A gas-loaded cylinder helps a robot's shoulder carry its arm. This piece is the cylinder's pressure wall.

Measure from the closed end. An end cap with a male M116×2 thread screws in there, 28 mm deep. At the other end a gland with the same thread enters 28 mm, from 597 to 625 mm; the last 5 mm of it carry a static seal made for a 118 mm bore. A 110 mm piston, 40 mm long, travels with its rear face from 32 to 524 mm. Its first guide ring starts 4 mm from that face.

Oil on the gland's side reaches 200 bar, and the pressure swings with every arm movement. The other side breathes air. The cylinder swings in a channel at least 190 mm wide. Two gas accumulators, 140 mm in diameter, swing with it where the channel has widened to take them, 364 mm across: they lie along the barrel from 180 mm to past the gland's end, with their axes 112 mm to either side of the barrel's and 84 mm below it. We build 150 a year.

Oil gets past the gland's thread as far as its seal, so the weak place is the 118 mm seal bore and not the running bore. With 135 mm outside, 8.5 mm of wall is left there. At 200 bar the stress at its inner face is 20 × (67.5² + 59²) / (67.5² − 59²) = 150 MPa, under half the yield of S355. The running bore has 12.5 mm of wall.

I start from cylinder tube, turn and thread both ends and grind the bore to 110 mm. The ground length runs from 36 to 589 mm, less a 0.5 mm chamfer at each end, so even at the closed end of the stroke all but about half a millimetre of the piston's guides stays on it. Steps of 114 mm lead from the threads to the bore. The 625 mm length follows from cap, stroke and gland, and the outside stays plain, with at least 27 mm free on each side of the channel. The accumulators are closer: √(112² + 84²) − 70 − 67.5 = 2.5 mm, so there is no room for a thicker wall on the outside.

The part in CadQuery (millimetres):

```python
"""Barrel."""

import cadquery as cq

length = 625
chamfer = 0.5

outside = [
    (135 / 2 - chamfer, 0),
    (135 / 2, chamfer),
    (135 / 2, length - chamfer),
    (135 / 2 - chamfer, length),
]

inside = [
    (116 / 2 + chamfer, 0),
    (116 / 2, chamfer),
    (116 / 2, 30),
    (114 / 2 + chamfer, 30),
    (114 / 2, 30 + chamfer),
    (114 / 2, 36),
    (110 / 2 + chamfer, 36),
    (110 / 2, 36 + chamfer),
    (110 / 2, 589 - chamfer),
    (110 / 2 + chamfer, 589),
    (114 / 2, 589),
    (114 / 2, 595 - chamfer),
    (114 / 2 + chamfer, 595),
    (116 / 2, 595),
    (116 / 2, 619 - chamfer),
    (116 / 2 + chamfer, 619),
    (118 / 2, 619),
    (118 / 2, length - chamfer),
    (118 / 2 + chamfer, length),
]

result = (
    cq.Workplane("XZ")
    .polyline(outside + inside[::-1])
    .close()
    .revolve(360, (0, 0, 0), (0, 1, 0))
)
```
